This is the moving closure of a small pressure regulator for very pure nitrogen, argon, oxygen and nitrogen trifluoride, at up to 10 bar and 5 to 50 °C. Taking the lower face of its PCTFE seat as zero, the seat's 4 mm bore runs up to 3.2 mm, and the flat metal diaphragm that pushes the part open lies at 4.0; below, a 6 mm pocket goes down to -11, and on its floor stands a spring of 5.4 mm outside and 4.2 inside diameter, which should be 8 mm long and push with 6 N when the regulator is shut. Gas comes up through the pocket and the spring; the diaphragm moves down 0.3 mm in all, of which the first 0.05 is free, the part is not fixed to it, all surfaces need Ra 0.25 µm or better, and 1,000 are made a year.

The part must close by itself, centre itself in a plastic seat and let gas past. A 45-degree cone, 5 across at its base, shuts on the lower edge of the 4 mm bore. Its 2.4 stem passes the seat with 0.8 clear all round and ends 0.05 under the diaphragm, so at rest nothing holds the cone off.

A 5.9 guide, 2 long, runs in the pocket with 0.05 play a side. Two flats, 3.2 apart, leave about 10 mm² for gas; the open seat passes only π x 4 x 0.25 x 0.71 = 2.2 mm², so the seat does the throttling. The spring pushes on the guide's underside, round a 3 mm tail.

Pits in the cone would leak. Nickel alloy C-22 resists the acids that damp fluoride residues form better than 316L does. The poppet is turned and electropolished, with cone and stem cut in one chucking so that they share an axis. The load is small: 6 N + 12.6 mm² x 1 MPa = 19 N.

The model, in CadQuery:

```python
"""Poppet. Its cone shuts on the lower edge of the seat's bore; gas passes the flats of its guide.

Heights count up from the underside of the regulator's body; the seat's lower face, zero in the brief, is at z = 35.
"""

import cadquery as cq

EDGE = 0.3
PASSAGE = 4
REG_H = 39
REG_SEAT_Z = 35
POCKET_D = 6
POCKET_Z = 24
TIP_GAP = 0.05
POPPET_D, POPPET_STEM, POPPET_AF, POPPET_GUIDE, TAIL_D, TAIL_L = 5, 2.4, 3.2, 2, 3, 2
POPPET_SPRING_FITTED = 8  # shuts with 6 N
POPPET_Z = POCKET_Z + POPPET_SPRING_FITTED

rim, root = (REG_SEAT_Z + (PASSAGE - d) / 2 for d in (POPPET_D, POPPET_STEM))
guide_r = (POCKET_D - 0.1) / 2
bottom = POPPET_Z - TAIL_L
top = REG_H - TIP_GAP

body = (
    cq.Workplane("XZ")
    .polyline([
        (0, bottom),
        (TAIL_D / 2 - EDGE, bottom),
        (TAIL_D / 2, bottom + EDGE),
        (TAIL_D / 2, POPPET_Z),
        (guide_r, POPPET_Z),
        (guide_r, POPPET_Z + POPPET_GUIDE),
        (POPPET_D / 2, POPPET_Z + POPPET_GUIDE),
        (POPPET_D / 2, rim),
        (POPPET_STEM / 2, root),
        (POPPET_STEM / 2, top - EDGE),
        (POPPET_STEM / 2 - EDGE, top),
        (0, top),
    ])
    .close()
    .revolve(360, (0, 0, 0), (0, 1, 0))
)

flats = (
    cq.Workplane("XY")
    .workplane(offset=POPPET_Z)
    .pushPoints([(0, -POPPET_AF), (0, POPPET_AF)])
    .rect(2 * POCKET_D, POPPET_AF)
    .extrude(POPPET_GUIDE)
)

result = body.cut(flats)
```
